- Takes a motor rotor's torque into a planetary gear of 8:1, in a hip drive.
- Datum: shaft axis; z = 0 at the inner end of the support bearing.
- Ball bearing 6 x 13 x 5 from z = 0 to 5, with its outer ring fixed in the planet carrier. A spring loads the rotor toward it, and the shaft must slide in at assembly.
- Three planets at 15 mm centres: 45 teeth, module 0.5, 20°, profile shift -0.3, from z = 5.85 to 11.85. The fixed ring has 105 teeth.
- Aluminium rotor hub: 6 mm bore from z = 12.7 to 20, its end face at 12.7. The joint is permanent.
- Load: 2.2 N m peak, reversing at every step; 480 rpm.
- Runs in grease.
- 1,000 a year.

A ratio of 8 with a 105-tooth ring needs 105 / 7 = 15 teeth. Unshifted, a 15-tooth gear is undercut. A shift of +0.3 cures that, and matches the planets' -0.3 at 15 mm centres.

The tooth roots are 6.55 mm across, so a separate gear on a 6 mm shaft would have almost no wall. The teeth are hobbed on the shaft itself. It is 16MnCr5, case-hardened at teeth and journal for a hard face over a tough core.

The journal is ground to 5.994 mm and slides into the bearing. A 7.2 mm shoulder, 0.5 mm long, takes the spring's push on the inner ring and keeps the teeth off the outer one. A plain 6.5 mm collar, within the tooth roots, is too low: it stands 0.25 mm above the bore, and the ring's rounded corner takes 0.15 mm or more of that, so at most 0.1 mm is left to bear on, and on some bearings none. At 7.2 mm the shoulder stands 0.6 mm above the bore; the corner takes up to 0.3 mm, so each tooth keeps at least 0.3 mm to bear on. The planets' tips leave only 6.8 mm between them, so the tooth gaps are hobbed on through the shoulder to let it slide in.

The rotor end is knurled to 6.04 mm and pressed 6.8 mm into the hub, against the teeth's end face. This end is left unhardened. At 2.2 N m, torsion in 6 mm is 52 MPa.

CAD program (CadQuery, mm):

```python
"""Sun shaft. The brief's z = 0 lies at z = 11.5 here."""

import math
import cadquery as cq

LEAD_IN = 0.3
PILOT_BEARING = (6, 13, 5)
GEAR_Z = 17
GEAR_W = 6.7
GEAR_TOP = GEAR_Z + GEAR_W
SUN_TOP = GEAR_TOP + 0.5  # the rotor hub seats here, clear of the planets
MODULE = 0.5
SUN_TEETH = 15
SHIFT = 0.3
BACKLASH = 0.03
SHAFT_D = 6
SHAFT_TOP = 31
PILOT_BEARING_Z = GEAR_Z - 0.5 - PILOT_BEARING[2]
PILOT_JOURNAL = PILOT_BEARING[0] - 0.006
c = LEAD_IN
SUN_TIP = MODULE * (SUN_TEETH / 2 + 1 + SHIFT)
SUN_PRESS = 0.02  # on the radius of the knurled end
SHOULDER_D = 7.2  # reaches past the rounded corner of the bearing's inner ring
CORE_R = 3.25  # just inside the tooth roots
SUN_OUT = [(PILOT_JOURNAL / 2 - c, PILOT_BEARING_Z), (PILOT_JOURNAL / 2, PILOT_BEARING_Z + c), (PILOT_JOURNAL / 2, GEAR_Z - 0.5),
           (CORE_R, GEAR_Z - 0.5), (CORE_R, SUN_TOP),
           (SHAFT_D / 2 + SUN_PRESS, SUN_TOP), (SHAFT_D / 2 + SUN_PRESS, SHAFT_TOP - c), (SHAFT_D / 2 + SUN_PRESS - c, SHAFT_TOP)]


def flank(teeth, shift, root, tip, thinner):
    """Radius and half angle along a 20 degree involute tooth, from root to tip."""
    pressure = math.radians(20)
    base = MODULE * teeth / 2 * math.cos(pressure)
    involute = lambda a: math.tan(a) - a
    half = (math.pi / 2 + 2 * shift * math.tan(pressure) - thinner / MODULE) / teeth + involute(pressure)
    radii = [root] + [base + (tip - base) * share for share in (0, 0.45, 1)]
    return [(r, half - involute(math.acos(base / max(r, base)))) for r in radii]


def gear_teeth(teeth, shift, root, tip, thinner):
    """Each tooth as its rising and its falling flank."""
    side = flank(teeth, shift, root, tip, thinner)
    at = lambda r, a: (r * math.cos(a), r * math.sin(a))
    middles = [math.tau * k / teeth for k in range(teeth)]
    return [([at(r, m - a) for r, a in side], [at(r, m + a) for r, a in side[::-1]]) for m in middles]


def gear_outline(teeth, z):
    outline = cq.Workplane("XY", origin=(0, 0, z)).moveTo(*teeth[0][0][0])
    for (rise, fall), (following, _) in zip(teeth, teeth[1:] + teeth[:1]):
        outline = (
            outline.lineTo(*rise[1])
            .threePointArc(rise[2], rise[3])
            .lineTo(*fall[0])
            .threePointArc(fall[1], fall[2])
            .lineTo(*fall[3])
            .lineTo(*following[0])
        )
    return outline.close()


root = SUN_TIP - 2.25 * MODULE
shaft = (
    cq.Workplane("XZ")
    .polyline([*SUN_OUT, (0, SHAFT_TOP), (0, PILOT_BEARING_Z)])
    .close()
    .revolve(360, (0, 0, 0), (0, 1, 0))
)

# The tooth gaps run on through the shoulder, so that it passes the planets
gear = gear_outline(gear_teeth(SUN_TEETH, SHIFT, root, SUN_TIP, BACKLASH), GEAR_Z - 0.5).extrude(SUN_TOP - GEAR_Z + 0.5)
shoulder_relief = (
    cq.Workplane("XY", origin=(0, 0, PILOT_BEARING_Z))
    .circle(SUN_TIP + 1)
    .circle(SHOULDER_D / 2)
    .extrude(GEAR_Z - PILOT_BEARING_Z)
)

result = shaft.union(gear).cut(shoulder_relief)
```
